The welding wire feeder rides on top of the robot's elbow casing, and the two hole patterns don't match. Please design the bracket between them.

The datum is the centre of the casing's top, x forward. The casing offers two pads in one plane, each with two M6 threads, at x = ±70, y = ±32. Its rear end drops away at x = −119. The feeder has a flat foot 7 thick, with 5.5 mm holes at (19, −52), (19, 12), (−105, 60) and (−105, 82). Feeder and cable plug weigh about 5 kg, and the arm's moves add up to 2 g. An air hose needs an edge to be tied to on the −y side. Spatter lands on everything here. Nobody can reach under the feeder once it is mounted. We expect 3,000 a year.

The bracket is a 5 mm plate of S235, cut by laser and bent, which needs no tool of its own at this volume. Tumbling breaks its edges, so the tied hose isn't cut, and it is painted.

Four 6.6 holes match the pads. The feeder's four holes are tapped M5 in the plate itself, so no nut has to be held from below.

Two of these lie up to 61 mm from the nearest pad's screw. If the whole load hung there, 5 × 9.81 × 3 × 0.061 = 9 N·m would act on a strip some 60 wide, or about 36 MPa. The plate carries that easily.

The rear edge is folded down by 87 mm, with 5 mm of air behind the casing. The fold stiffens the plate across its width, next to those outer screws. A small tab is bent back from the fold's edge, and three 9 mm holes are spare. The front is cut aslant. Over all, the piece stays just under 300 long, which our tumbler takes.

The part in CadQuery (millimetres):

```python
"""Feeder bracket. The centre of the casing's top lies at (15, 0, 60) here."""

import cadquery as cq

CLEAR = {3: 3.4, 4: 4.5, 5: 5.5, 6: 6.6, 8: 9, 10: 11, 16: 18}


def corners(u, v, at=(0, 0)):
    return [(at[0] + a * u, at[1] + b * v) for a in (-1, 1) for b in (-1, 1)]


CASING_BACK = -104
CASING_TOP = 60
BRACKET_SCREWS = corners(70, 32, (15, 0))
BRACKET_T, BRACKET_BEND_R, BRACKET_BACK, BRACKET_FOOT, BRACKET_SIDES = 5, 5, CASING_BACK - 10, -22, (-72, 96)
BRACKET_FRONT = [(150, BRACKET_SIDES[0]), (159, -25), (105, BRACKET_SIDES[1])]  # from here to the tab's end it is just under 300 long, which the tumbler takes
FEEDER_SCREWS = [(34, -52), (34, 12), (-90, 60), (-90, 82)]
BRACKET_SPARE = [(-10, -60), (60, -60), (120, -60)]
BRACKET_TAB, BRACKET_TAB_END = (2, 22), BRACKET_BACK - 27  # bent back from the edge of the leg

t, r, top = BRACKET_T, BRACKET_BEND_R, CASING_TOP + BRACKET_T

side = (
    cq.Workplane("XZ")
    .polyline([(200, top), (BRACKET_BACK, top), (BRACKET_BACK, BRACKET_FOOT), (BRACKET_BACK + t, BRACKET_FOOT), (BRACKET_BACK + t, CASING_TOP), (200, CASING_TOP)])
    .close()
    .extrude(100, both=True)
    .edges(cq.selectors.NearestToPointSelector((BRACKET_BACK, 0, top)))
    .fillet(r + t)
    .edges(cq.selectors.NearestToPointSelector((BRACKET_BACK + t, 0, CASING_TOP)))
    .fillet(r)
)

outline = (
    cq.Workplane("XY", origin=(0, 0, BRACKET_FOOT))
    .polyline([(BRACKET_BACK - 20, BRACKET_SIDES[0]), *BRACKET_FRONT, (BRACKET_BACK - 20, BRACKET_SIDES[1])])
    .close()
    .extrude(top - BRACKET_FOOT)
    .edges("|Z")
    .fillet(6)
)

edge, inside = BRACKET_SIDES[0], (BRACKET_BACK, BRACKET_SIDES[0] - r)
tab_middle = sum(BRACKET_TAB) / 2
tab = (
    cq.Workplane("XY", origin=(0, 0, BRACKET_TAB[0]))
    .polyline([(BRACKET_BACK + t, edge + t), (BRACKET_BACK, edge + t), inside, (BRACKET_TAB_END, edge - r), (BRACKET_TAB_END, edge - r - t), (BRACKET_BACK + t, edge - r - t)])
    .close()
    .extrude(BRACKET_TAB[1] - BRACKET_TAB[0])
    .edges(cq.selectors.NearestToPointSelector((BRACKET_BACK + t, edge - r - t, tab_middle)))
    .fillet(r + t)
    .edges(cq.selectors.NearestToPointSelector((*inside, tab_middle)))
    .fillet(r)
)

bracket = side.intersect(outline).union(tab)
for d, points in ((CLEAR[6], BRACKET_SCREWS), (5, FEEDER_SCREWS), (9, BRACKET_SPARE)):
    bracket = bracket.cut(cq.Workplane("XY", origin=(0, 0, CASING_TOP)).pushPoints(points).circle(d / 2).extrude(t))

result = bracket
```
